Two gripper fingers roll on this part, which is fixed to the front of an aluminium body. Origin: the seat on the body, on the gripper's axis; x is finger travel, z points away from the body.
- Body: seat 60 mm in diameter with flats 37 apart; M3 threads at (±22, ±15.2); 3 mm dowels at (7, 14) and (-7, -14), standing 3.5 high.
- Finger slides: 15.6 wide, from z 2.8 to 8.5, reaching x ±32 when open.
- Rollers: 3 mm, crossed, in rows at y ±8.15, z 5.5, between x 5.5 and 26.5 on each side.
- Lever arms rise at x ±16 from pivots at z -5. They are 7 thick and tilt 14 degrees; their 5 mm balls swing 3.5 either way and must pass through at assembly.
- Room: 70 x 44, up to z 9.
- Knocks on a finger: 255 N away from the body, or 3.9 N m about x.
- 1,500 a year.

The raceways decide the material. The twisting knock puts 3900 / 16.3 = 240 N on a row of small rollers, which would dent soft steel or aluminium. I use 16MnCr5, milled from flat bar on both sides and case hardened to 60 HRC. Seat, raceways and dowel holes are then ground.

One channel, 17 mm wide, serves both fingers. A 90 degree vee runs along each wall, so both fingers share the same straight line. The outline is 66 mm in diameter with flats 37 apart. Its vees reach x ±32, so every roller stays supported when the fingers are open. Countersunk ends lead the rollers in.

The floor under the channel is 2.5 mm thick, with two windows of 15 x 7.6 mm. A ball at full tilt reaches 6 mm from the window's centre and passes with 1.5 to spare.

The M3 heads sink into pockets 3.3 deep, open to the side, so nothing stands above the 8.5 mm height.

The model, in build123d:

```python
"""Guide. Its seat on the body at z = 0.

slide_start, nose_end, race_z and channel_floor are heights from the body's rear face; the seat is at nose_end.
"""

from math import copysign, radians, sqrt, tan
from build123d import *

lead_in = 0.3
slide_w = 15.6
slide_start = 71.8
nose_flats = 37
nose_end = 69
pivot_x = 16
roller_d = 3
race_preload, race_relief = 0.002, 0.8  # each raceway pair is gauged, and takes the grade of rollers that is so much too large
race_depth = (roller_d - race_preload) / sqrt(2)  # from the row's centre line to the root of each 90 degree vee
race_mouth = 4  # across the countersink that leads the rollers in
slide_gap, floor_gap = 0.7, 0.3
race_y, race_z = (slide_w + slide_gap) / 2, 74.5
guide_d, guide_h, guide_corner = 66, 8.5, 2
channel_w, channel_floor = slide_w + 2 * slide_gap, slide_start - floor_gap
window_l, window_w, window_r = 15, 7.6, 2.1
bolt_x = 22
bolt_y = 15.2
bolt_clear = 3.4
bolt_pocket, bolt_sink, bolt_pocket_r = 7, 3.3, 0.75  # open to the side
dowel_slip = 3.03
dowels = [(7, 14), (-7, -14)]
drill_point = 118
UP = (Align.CENTER, Align.CENTER, Align.MIN)


def flatted(d, across, corner=0):
    """A circle with two flats."""
    with BuildSketch() as outline:
        Circle(d / 2)
        Rectangle(d + 2, across, mode=Mode.INTERSECT)
        if corner:
            fillet([v for v in outline.vertices() if abs(v.Y) > 1], corner)
    return outline.sketch


def half_section(points):
    """Half of a turned section, from (diameter, z) corners."""
    with BuildSketch(Plane.XZ) as section:
        Polygon(*[(d / 2, z) for d, z in points], align=None)
    return section.sketch


def bored(steps, point=True, mouth=lead_in):
    """The room of a chamfered hole that runs down from z = 0 in (diameter, depth) steps."""
    first, (last, bottom) = steps[0][0], steps[-1]
    corners, top = [(0, 0), (first + 2 * mouth, 0)], mouth
    for d, depth in steps:
        corners += [(d, -top), (d, -depth)]
        top = depth
    corners.append((0, -bottom - point * last / 2 / tan(radians(drill_point / 2))))
    with BuildPart() as hole:
        revolve(half_section(corners), Axis.Z)
    return hole.part


def cut_holes(hole, planes):
    """Takes the same hole out of the part that is being built, at each plane."""
    with Locations(*planes):
        add(hole, mode=Mode.SUBTRACT)


bolts = [(sx * bolt_x, sy * bolt_y) for sx in (1, -1) for sy in (1, -1)]


def raceways(height):
    """The room of both roller rows: facing vees, each with a grinding relief at its root."""
    with BuildSketch(Plane.YZ) as section:
        with Locations((race_y, height), (-race_y, height)):
            RegularPolygon(race_depth, 4)
            Rectangle(2 * race_depth, race_relief)
    return section.sketch


def race_mouths(ends, height, proud=0):
    """Countersinks the raceways at each end x; proud: how far the end stands beyond x beside them."""
    reach = race_mouth / 2 + proud
    with Locations(*[Plane((x + copysign(proud, x), y, height), z_dir=(-x, 0, 0)) for x in ends for y in (race_y, -race_y)]):
        Cone(reach, 0, reach, align=UP, mode=Mode.SUBTRACT)


race_end = sqrt((guide_d / 2) ** 2 - race_y ** 2)

with BuildPart() as guide:
    extrude(flatted(guide_d, nose_flats, guide_corner), amount=guide_h)
    with Locations((0, 0, channel_floor - nose_end)):
        Box(2 * guide_d, channel_w, guide_h, align=UP, mode=Mode.SUBTRACT)
    extrude(raceways(race_z - nose_end), amount=guide_d, both=True, mode=Mode.SUBTRACT)
    race_mouths((race_end, -race_end), race_z - nose_end, guide_d / 2 - race_end)
    with BuildSketch():
        with GridLocations(2 * pivot_x, 0, 2, 1):
            RectangleRounded(window_l, window_w, window_r)
    extrude(amount=guide_h, mode=Mode.SUBTRACT)
    chamfer([e for w in guide.faces().sort_by(Axis.Z)[0].inner_wires() for e in w.edges()], lead_in)
    with BuildSketch(Plane.XY.offset(guide_h)):
        with GridLocations(2 * bolt_x, nose_flats, 2, 2):
            SlotCenterToCenter(nose_flats - 2 * bolt_y, bolt_pocket, rotation=90)
    extrude(amount=-bolt_sink, mode=Mode.SUBTRACT)
    fillet([e for e in guide.edges() if abs(e.center().Z - guide_h + bolt_sink) < 0.01 and channel_w / 2 + race_depth < abs(e.center().Y) < nose_flats / 2 - 0.01], bolt_pocket_r)
    with Locations(*[(x, y, guide_h) for x, y in bolts]):
        Hole(bolt_clear / 2)
    cut_holes(bored([(dowel_slip, guide_h)], point=False), [Plane((x, y, 0), z_dir=(0, 0, -1)) for x, y in dowels])

result = guide.part
```
